The turret turns with a robot arm's waist and joins its drive to the shoulder. Datum: the drive's output face, pointing up, on the waist axis.

Below: a 78 mm steel flange with a 30 mm spigot 2 mm high, four M5 threads on 58 mm and a 4 mm dowel on that circle. Above, 12 mm over the datum: the shoulder's foot, 124 x 46 mm, held by M6 screws at ±53 and ±13 mm and located by 4 mm dowels at ±53 mm. It covers the M5 screws.

The drive below must be shielded. Its sensor lead stands out to a 60 mm radius. A fixed cover lies 57 to 61 mm below the datum; its front edge runs 40 mm behind the waist axis and is cut out to a 74 mm radius about that axis. A fixed 140 mm flange begins 135 mm below the datum. Peak tipping moment 80 N m, along the foot's 124 mm side. Indoors, one a year.

Carrying the shoulder and shielding the drive can be one turned part in 6061, anodised: a 12 mm plate with a skirt.

The plate takes the load. At 80 N m, two screws at each end of a 106 mm spacing see 80 / (2 x 0.106) = 380 N each, which M6 threads in 12 mm of aluminium carry easily. Two pressed dowels locate the shoulder. The M5 heads lie under its foot, so I sink them 5.5 mm and leave 6.5 mm of plate beneath. A 30 mm recess centres the plate on the drive.

The skirt carries nothing, so its wall is 3 mm. At 140 mm outside it turns in the cover's cut-out with a gap of 4 mm, and its 134 mm bore clears the sensor lead. It reaches 92 mm down, 31 mm past the cover, so a dropped screw does not roll into the drive. The fixed flange is still 43 mm away.

The part in CadQuery (millimetres):

```python
"""Turret."""

import cadquery as cq

TURRET_D, TURRET_T, TURRET_SKIRT = 140, 12, 92
HEAD_BOLT = (53, 13)
# strain wave size 20
OUT_PCD, OUT_FLOOR, OUT_PILOT, DOWEL = 58, 6.5, 30, 4
M5_CLEAR, M5_HEAD = 5.5, 9.5

SIDES = (-1, 1)
HEAD_BOLTS = [(s * HEAD_BOLT[0], k * HEAD_BOLT[1]) for s in SIDES for k in SIDES]

# A disc with a skirt below it
body = (
    cq.Workplane("XY", origin=(0, 0, -TURRET_SKIRT))
    .circle(TURRET_D / 2)
    .extrude(TURRET_SKIRT + TURRET_T)
    .cut(
        cq.Workplane("XY", origin=(0, 0, -TURRET_SKIRT))
        .circle((TURRET_D - 6) / 2)
        .extrude(TURRET_SKIRT)
    )
    .faces("<Z").edges().chamfer(0.5)
    .faces(">Z").edges().chamfer(2)
)

# Pilot bore with a lead-in
pilot = (
    cq.Workplane("XZ")
    .polyline([
        (0, 0),
        (OUT_PILOT / 2 + 0.5, 0),
        (OUT_PILOT / 2, 0.5),
        (OUT_PILOT / 2, 2.5),
        (0, 2.5),
    ])
    .close()
    .revolve(360, (0, 0), (0, 1))
)

# Screw holes and dowel hole for the output flange, then the head's bolts and dowels
result = (
    body.cut(pilot)
    .faces(">Z").workplane(origin=(0, 0, TURRET_T)).tag("top")
    .polarArray(OUT_PCD / 2, 45, 360, 4)
    .cboreHole(M5_CLEAR, M5_HEAD, TURRET_T - OUT_FLOOR)
    .workplaneFromTagged("top")
    .pushPoints([(-OUT_PCD / 2, 0)])
    .hole(DOWEL + 0.02)
    .workplaneFromTagged("top")
    .pushPoints(HEAD_BOLTS)
    .hole(6)
    .workplaneFromTagged("top")
    .pushPoints([(s * HEAD_BOLT[0], 0) for s in SIDES])
    .hole(3.98)
)
```
